To measure how far a robot car's wheel has rolled, this part interrupts a light beam as the axle turns. Distances run along the shaft from its free end.

- One wheel turn covers 204 mm; the reading must step every 12 mm or finer.
- The shaft is 5.4 mm across with two flats 3.7 mm apart. The flats end in a shoulder at 8.5 mm.
- An optical fork straddles the part. Its gap runs from 1 mm beyond the shaft's end to 4 mm along it, and its floor is 13 mm from the axis. Its arms reach to 5 mm from the axis.
- The beam crosses 7.5 mm from the axis, through an aperture 0.5 mm wide and 2 mm high.
- From 4 mm inward, a bracket stands 6.5 mm from the axis.
- It is pushed on by hand and must not creep. 4,000 a year.

Twelve millimetres from a 204 mm turn needs at least 17 slots. I take 20, for 10.2 mm a step. At the beam each slot is 1.2 mm wide on the plate's hub side, and the bars are equally wide there. At the outer face the slot is 1.1 mm wide, still over twice the aperture. Slots from radius 6.2 to 10.4 mm take in the aperture's full height.

The plate is 3 mm thick and 24 mm across, which leaves 1 mm of air to both arms and to the fork's floor. Nothing has to be adjusted: a 5.5 mm hub behind the plate stops on the shaft's shoulder, and 5.5 + 3 mm equals the length of the flats. The hub is 8 mm across, so it turns 1 mm clear of the fork's tips.

I mould it in black ABS, which blocks the light. The bore is drafted and clears the shaft. Four small ribs in it are 0.12 mm too tight at the plate's face, easing to 0.04 mm near the hub's mouth, and crush as the disc goes on, which takes up the moulding's tolerance.

With straight slots the plate would grip the mould's twenty cores over its full 3 mm. So their walls have 1° of draft, opening toward the hub as the bore does: 0.05 mm a side.

The model, in build123d:

```python
"""Encoder disc. The shaft's free end lies at z = 3, flush with the plate's face, and the shaft runs from there toward -z."""

import math
from build123d import *

UP = (Align.CENTER, Align.CENTER, Align.MIN)
DOWN = (Align.CENTER, Align.CENTER, Align.MAX)
SIDES = (-1, 1)  # opposite sides of the axis
DRAFT = 1
SHAFT_D = 5.4
SHAFT_FLATS = 3.7
FLATS_L = 8.5
SOCKET_PLAY, SOCKET_DRAFT, SOCKET_LEAD = 0.1, 0.6, 0.3
RIB_R, RIB_CRUSH, RIB_LEAD = 0.35, 0.12, 0.6  # four crush ribs stand in the clear bore and grip the shaft
DISC_D, DISC_T = 24, 3
DISC_HUB_D, DISC_HUB_L = 8, FLATS_L - DISC_T  # the hub covers the flats and stops on their shoulder
SLOTS, SLOT_FROM, SLOT_TO = 20, 6.2, 10.4  # the beam passes at radius 7.5


def rounded_outline(corners):
    """A face through corners (x, y, radius)."""
    with BuildSketch(mode=Mode.PRIVATE) as outline:
        with BuildLine():
            Polyline(*[c[:2] for c in corners], close=True)
        make_face()
        for x, y, radius in corners:
            if radius:
                fillet(outline.vertices().sort_by_distance((x, y, 0))[0], radius)
    return outline.sketch


def flatted(d, flats, corner=0):
    """A circle with two flats across y."""
    with BuildSketch(mode=Mode.PRIVATE) as section:
        Circle(d / 2)
        Rectangle(2 * d, flats, mode=Mode.INTERSECT)
        if corner:
            fillet(section.vertices(), corner)
    return section.sketch


def slope(length, angle=DRAFT):
    return length * math.tan(math.radians(angle))


def shaft_socket(top, depth):
    """The bore for the TT gearmotor's 5.4 x 3.7 shaft: its flats drive, its ribs grip, and its lower mouth has a lead-in."""
    rib, out = depth - SOCKET_LEAD - RIB_LEAD - 0.2, RIB_R - RIB_CRUSH
    mouth, rib_end = SOCKET_PLAY + 2 * slope(depth - SOCKET_LEAD, SOCKET_DRAFT), RIB_R - slope(rib, SOCKET_DRAFT)
    with BuildPart(mode=Mode.PRIVATE) as bore:
        for rise, play in ((0, mouth + 2 * SOCKET_LEAD), (SOCKET_LEAD, mouth), (depth, SOCKET_PLAY)):
            with BuildSketch(Plane.XY.offset(top - depth + rise)):
                add(flatted(SHAFT_D + play, SHAFT_FLATS + play))
        loft(ruled=True)
        with Locations(*[(side * x, side * y, top - rib) for x, y in ((SHAFT_D / 2 + out, 0), (0, SHAFT_FLATS / 2 + out)) for side in SIDES]):
            Cone(rib_end, RIB_R, rib, align=UP, mode=Mode.SUBTRACT)
            Cone(RIB_R / 5, rib_end, RIB_LEAD, align=DOWN, mode=Mode.SUBTRACT)
    return bore.part


inner, outer = (slope(r, 90 / SLOTS) for r in (SLOT_FROM, SLOT_TO))  # slots and bars are equally wide on the plate's hub side
with BuildPart(mode=Mode.PRIVATE) as slot:  # its walls are drafted and open toward the hub
    for z, less in ((0, 0), (DISC_T, slope(DISC_T))):
        with BuildSketch(Plane.XY.offset(z)):
            add(rounded_outline([(SLOT_FROM + less, less - inner, 0.3), (SLOT_TO - less, less - outer, 0.3),
                                 (SLOT_TO - less, outer - less, 0.3), (SLOT_FROM + less, inner - less, 0.3)]))
    loft(ruled=True)
with BuildPart() as disc:
    with BuildSketch(Plane.XZ):
        add(rounded_outline([(0, DISC_T, 0), (0, -DISC_HUB_L, 0), (DISC_HUB_D / 2 - slope(DISC_HUB_L), -DISC_HUB_L, 0), (DISC_HUB_D / 2, 0, 0.5),
                             (DISC_D / 2 - slope(DISC_T), 0, 0), (DISC_D / 2, DISC_T, 0)]))
    revolve(axis=Axis.Z)
    with PolarLocations(0, SLOTS, 180 / SLOTS):
        add(slot.part, mode=Mode.SUBTRACT)
    add(shaft_socket(DISC_T, FLATS_L), mode=Mode.SUBTRACT)

result = disc.part
```
